- Seals a brake piston in its bore and, when pressure falls, draws it back a little to free the disc. There is no return spring.
- Piston: 50.93 mm, chromed. Bore: 51 mm.
- Groove in the bore: 56.5 mm in diameter, 3.7 mm wide, with a 0.5 mm x 45° chamfer at its edge on the disc side.
- Radial squeeze wanted: 8 to 15%.
- Pressure 10 MPa, proof 15 MPa.
- The piston must be able to slip through as linings wear, about 18 mm over a pad's life.
- Glycol brake fluid up to 150 °C.
- 100,000 a year.

Glycol fluid points to EPDM, pressed to shape. A plain square section is enough: under pressure it leans with the piston into the groove's chamfer, and when pressure falls the rubber springs back and draws the piston with it.

The gap between groove and piston is (56.5 - 50.93)/2 = 2.785 mm. A section 3.1 mm thick is squeezed by 0.315 mm, or 10%. It is also 3.1 mm wide, which leaves 0.6 mm of the groove free. The squeezed rubber fills about 93% of the groove, so it has somewhere to go.

The outside matches the groove at 56.5 mm. The free bore is 50.3 mm, so the piston stretches it slightly and is gripped all round. The mould parts at one end face, which keeps flash off the sealing bands.

The part in OpenSCAD (millimetres):

```openscad
// Piston seal. Rectangular in section, and drawn at its free size: the piston squeezes it by 10%.

$fn = 96;

SEAL_GROOVE_D = 56.5;
SEAL_W = 3.1;
SEAL_H = 3.1;

eps = 0.01;

difference() {
    cylinder(h = SEAL_H, d = SEAL_GROOVE_D);
    translate([0, 0, -eps])
        cylinder(h = SEAL_H + 2 * eps, r = SEAL_GROOVE_D / 2 - SEAL_W);
}
```
